- Sits on the operating shaft of a 10 kV switch. It must hold the cable door shut until the switch is earthed, let a pawl keep it earthed while the door is open, and stop each stroke at open.
- Shaft: 24.91 mm across, 19.95 over two flats. Seen from the front it turns anticlockwise: closed 0°, open 90° (the catch stops it 7° short, from either side), earthed 180°.
- From the shaft's centre:
  - Door hook: straight below, 40 wide, top edge 62 down. It must pass forward through the disc's plane.
  - Pawl: to the left, nose 14 high, swings in to 71.
  - Catch: 49° above the right-hand horizontal, nose 10 wide, 78 out. Its bar limits everything to a radius of 88.
- Axial room: 7 mm.
- Load: a 24 J spring throws the shaft against the catch, and a hand may add 250 N on a 0.62 m lever. In one switch of three, a 58 J fuse-trip spring also drives the shaft to open.
- 600 a year, indoors.

Door, pawl and catch must all follow the shaft's angle, so one disc serves all three. It is 6 mm 42CrMo4, because its lug takes a blow at each stop at open. It is laser-cut, then blackened. The double-D bore is broached 0.08 mm under the shaft's size and pressed on, so the disc cannot slip round. But it also goes on half a turn out, and would then free the door with the switch closed. So the cutting laser first engraves two lines in 5 mm letters on its front face, below the door notch: "TOP WHEN CLOSED" and "LEFT WHEN OPEN". The second is for the switch with the fuse trip, which is put together at open, with its trip spring slack. The letters are 0.2 mm deep, to stay legible under the blackening. They show the right way but don't bar the wrong one, so door and catch must still be tried on every switch: half a turn out, the door opens with the switch closed, and the lug never meets the catch.

- **Rim, 154 mm:** it reaches 15 mm past the hook's top edge and blocks it.
- **Door notch, 56 mm wide:** it leaves 8 mm each side of the hook for the door's arc, and 8 mm above it.
- **Pawl notch, 19 mm wide and 8 deep:** it takes the 14 mm nose, but is too narrow for the hook.
- **Angles:** when closed, both notches lie opposite their partners. Only the half turn to earthed brings them round.
- **Lug, 10 mm wide, to radius 86:** it overlaps the catch by 8 mm. The hand's 155 N m puts 1.9 kN on it: 1890 x 5 / 100 mm³ = 95 MPa at its root. The spring's blow is to be tested, and so is that of the 58 J trip spring.

Four 30 mm holes take 130 g off what the spring must throw.

The model, in FreeCAD:

```python
"""Interlock disc, seen from the front with the switch closed; the origin is the shaft's centre, on the back face.
Its notches face the cable door's hook and the pawl only when the switch is earthed; its lug meets the catch at open."""

import FreeCAD as App
import Part
from FreeCAD import Vector
from math import acos, cos, degrees, radians, sin, sqrt

SHAFT_D = 25
SHAFT_FLATS = 20
JOURNAL_PLAY = 0.09
SHAFT_PLAY = 0.05
MODULE = 4
WHEEL_TEETH = 30
PINION_TEETH = 24
CENTRES = MODULE * (WHEEL_TEETH + PINION_TEETH) / 2  # up to the geared shaft on which the catch hangs
DISC_D = 154
DISC_T = 6
DISC_GRIP = 0.08
CATCH_R = 82
CATCH_NOSE = (10, 4)
CATCH_SLOPE = -degrees(acos(CATCH_R / CENTRES))
PAWL_NOSE = (14, 8)


def double_d(play=0, d=SHAFT_D, flats=SHAFT_FLATS):
    """A circle with two flats, which face left and right."""
    r = (d + play) / 2
    x = (flats + play) / 2
    y = sqrt(r**2 - x**2)
    edges = [
        Part.LineSegment(Vector(x, -y, 0), Vector(x, y, 0)).toShape(),
        Part.Arc(Vector(x, y, 0), Vector(0, r, 0), Vector(-x, y, 0)).toShape(),
        Part.LineSegment(Vector(-x, y, 0), Vector(-x, -y, 0)).toShape(),
        Part.Arc(Vector(-x, -y, 0), Vector(0, -r, 0), Vector(x, -y, 0)).toShape(),
    ]
    return Part.Face(Part.Wire(edges))


def keyed(d=SHAFT_D, flats=SHAFT_FLATS, grip=0):
    """A journal with two flats; with grip, the hole of what is pressed onto it."""
    return double_d(-grip, d - JOURNAL_PLAY, flats - SHAFT_PLAY)


def block(width, height, x, y):
    """A block as thick as the disc, centred on x, y."""
    return Part.makeBox(width, height, DISC_T, Vector(x - width / 2, y - height / 2, 0))


disc = Part.makeCylinder(DISC_D / 2, DISC_T)
lug = Part.makeBox(CATCH_R + CATCH_NOSE[1], CATCH_NOSE[0], DISC_T, Vector(0, -CATCH_NOSE[0] / 2, 0))
lug.rotate(Vector(0, 0, 0), Vector(0, 0, 1), CATCH_SLOPE)
part = disc.fuse(lug).removeSplitter()

part = part.cut(keyed(grip=DISC_GRIP).extrude(Vector(0, 0, DISC_T)))
# Engraved on the front face below the door notch, and not modelled: "TOP WHEN CLOSED", "LEFT WHEN OPEN"
part = part.cut(block(56, 46, 0, DISC_D / 2))
part = part.cut(block(2 * PAWL_NOSE[1], PAWL_NOSE[0] + 5, DISC_D / 2, 0))
for angle in (165, 215, 265, 315):
    centre = Vector(48 * cos(radians(angle)), 48 * sin(radians(angle)), 0)
    part = part.cut(Part.makeCylinder(15, DISC_T, centre))

result = part.removeSplitter()
Part.show(result)
```
